Hold a servo motor's shaft still: 2.4 N m at least, with 300 N of spring force pressing this disc between two flat steel faces.

Measured about the shaft's axis, the fixed face runs from 37 to 70 across. The moving face starts at 22 across. Three spacers, 6.3 across on a 60 circle, stand beside the disc. The faces are 4.2 apart when the brake is released, and 0.2 of that is the wanted gap.

The disc slides on a steel hub with twelve round teeth: 26 across the roots, 30 over the tips, tooth radius 1.7. Lead-ins make its profile 0.7 smaller all round at both ends: 0.5 at 45 degrees, then a flat shoulder 0.2 wide. The hub arrives blind in assembly, up to 1 mm off centre. Released, the disc turns at up to 6,000 rpm. It holds, and stops the shaft only in an emergency. It runs warm, dry and enclosed. 30,000 a year.

The spacers come in to 53.7 across, so the lining can be 52.6 and still turn clear by about half a millimetre. With an inner edge of 38 the mean radius is 22.65. Two faces then need a friction of 2.4 / (300 × 2 × 0.02265) = 0.18. A phenolic-bonded lining gives about 0.3, or 4.1 N m, at a pressure of only 0.29 MPa.

The whole disc is lining material, hot-pressed with its spline. Since 300 N and 4.1 N m are small, a steel carrier would add inertia for nothing.

It is faced to 4.0 ± 0.02, because its thickness directly sets the brake's gap. Inside the lining the web steps down to 3.6, so only the outer ring touches.

The spline has 0.07 play all round to slide freely, which costs some backlash. Its mouths open by another 0.4 on both sides to catch the hub. With the hub's lead-in its end enters from as far as 0.07 + 0.4 + 0.7 = 1.17 off centre. But the lead-in's slope centres it only to 1.17 - 0.5 = 0.67, and the mouth takes the hub's shoulder only within 0.07 + 0.4 = 0.47. So as drawn, a hub 1 mm off centre gets stuck with its shoulder on the web. The mouths must open by 0.6 over a depth of 0.3: the slope then centres the hub to 0.07 + 0.2 + 0.3 = 0.57, and the mouth takes the shoulder within 0.07 + 0.6 = 0.67.

The model, in CadQuery:

```python
"""Friction disc."""

import math

import cadquery as cq

disc_t = 4
lining_d, disc_web = (38, 52.6), 3.6
splines, spline_d, spline_play = 12, (26, 30), 0.07  # this play gives 0.6 degrees of backlash between disc and hub
spline_mouth = 0.4


def turned(*points):
    """A body of revolution about z through (diameter, z)."""
    return cq.Workplane("XZ").polyline([(d / 2, z) for d, z in points]).close().revolve(360, (0, 0, 0), (0, 1, 0))


def spline(z, play=0.0):
    """Twelve round teeth, as a wire at height z."""
    tooth_r = 1.7
    root_r = spline_d[0] / 2 + play
    fillet_r = 0.6 - play
    tooth = cq.Vector(spline_d[1] / 2 - tooth_r, 0, 0)

    # the fillet touches the root circle and the tooth from outside
    to_root, to_tooth = root_r + fillet_r, tooth_r + play + fillet_r
    half = math.acos((to_root**2 + tooth.x**2 - to_tooth**2) / (2 * to_root * tooth.x))
    centre = cq.Vector(to_root * math.cos(half), to_root * math.sin(half), 0)
    inward, across = centre.normalized() * -1, (tooth - centre).normalized()
    middle = centre + (inward + across).normalized() * fillet_r
    flank = centre + across * fillet_r
    middle_a, flank_a = math.atan2(middle.y, middle.x), math.atan2(flank.y, flank.x)

    def at(r, angle):
        return r * math.cos(angle), r * math.sin(angle)

    pitch = 2 * math.pi / splines
    outline = cq.Workplane("XY", origin=(0, 0, z)).moveTo(*at(root_r, -half))
    for i in range(splines):
        a = i * pitch
        outline = (
            outline.threePointArc(at(middle.Length, a - middle_a), at(flank.Length, a - flank_a))
            .threePointArc(at(spline_d[1] / 2 + play, a), at(flank.Length, a + flank_a))
            .threePointArc(at(middle.Length, a + middle_a), at(root_r, a + half))
            .threePointArc(at(root_r, a + pitch / 2), at(root_r, a + pitch - half))
        )
    return outline.close().val()


step = (disc_t - disc_web) / 2
disc = turned((0, step), (lining_d[0] - 2 * step, step), (lining_d[0], 0), (lining_d[1] - 0.2, 0), (lining_d[1], disc_t / 2), (lining_d[1] - 0.2, disc_t),
              (lining_d[0], disc_t), (lining_d[0] - 2 * step, disc_t - step), (0, disc_t - step))
sections = [
    spline(z, spline_play + flare)
    for z, flare in ((step, spline_mouth), (step + spline_mouth, 0), (disc_t - step - spline_mouth, 0), (disc_t - step, spline_mouth))
]
bore = cq.Solid.makeLoft(sections, True)

result = disc.cut(cq.Workplane(obj=bore))
```
